The bar gives both hands a hold on a small chuck key, like the top of a T.

- It passes through a 7 mm cross hole in the key's round head, which is 14 mm in diameter, and stands out equally on both sides.
- It must stay central and never slide or fall out.
- The key is tightened to 20 N m, with at most 200 N from each hand.
- It is handled bare-handed, with oil and grinding grit about.
- 500 a year are needed, one for each key.

Two hands at 200 N must act 20 / 0.2 = 100 mm apart to make 20 N m. The bar is 112 mm long, which leaves 6 mm beyond each of those points.

It is a plain rod, turned to 7.025 mm. That is 0.025 mm over the hole, so the press fit alone keeps it central and the key needs no pin or screw.

Bending is greatest where the bar leaves the 14 mm head, 43 mm from each hand: 200 × 43 / 34.0 mm³ = 253 MPa. Quenched and tempered 42CrMo4 carries that with a wide margin, so the bar stays straight if someone pulls harder.

Both ends have a 1 mm chamfer. It leads the bar into the hole when it is pressed in, and leaves no sharp edge for the palm.

CAD program (build123d, mm):

```python
"""Key bar."""

from build123d import *

KEY_BAR = (7, 112)
KEY_BAR_D = KEY_BAR[0] + 0.025  # pressed in
UP = (Align.CENTER, Align.CENTER, Align.MIN)


def rod(d, z0, z1, mode=Mode.ADD):
    with Locations((0, 0, min(z0, z1))):
        Cylinder(d / 2, abs(z1 - z0), align=UP, mode=mode)


def rims(*circles):
    """The current part's edges that lie on these (diameter, z) circles about z."""
    return [e for e in edges().filter_by(GeomType.CIRCLE) for d, z in circles
            if abs(e.radius - d / 2) < 1e-4 and (e.arc_center - Vector(0, 0, z)).length < 1e-4]


d, half = KEY_BAR_D, KEY_BAR[1] / 2
with BuildPart() as bar:
    rod(d, -half, half)
    chamfer(rims((d, -half), (d, half)), 1)

result = bar.part
```
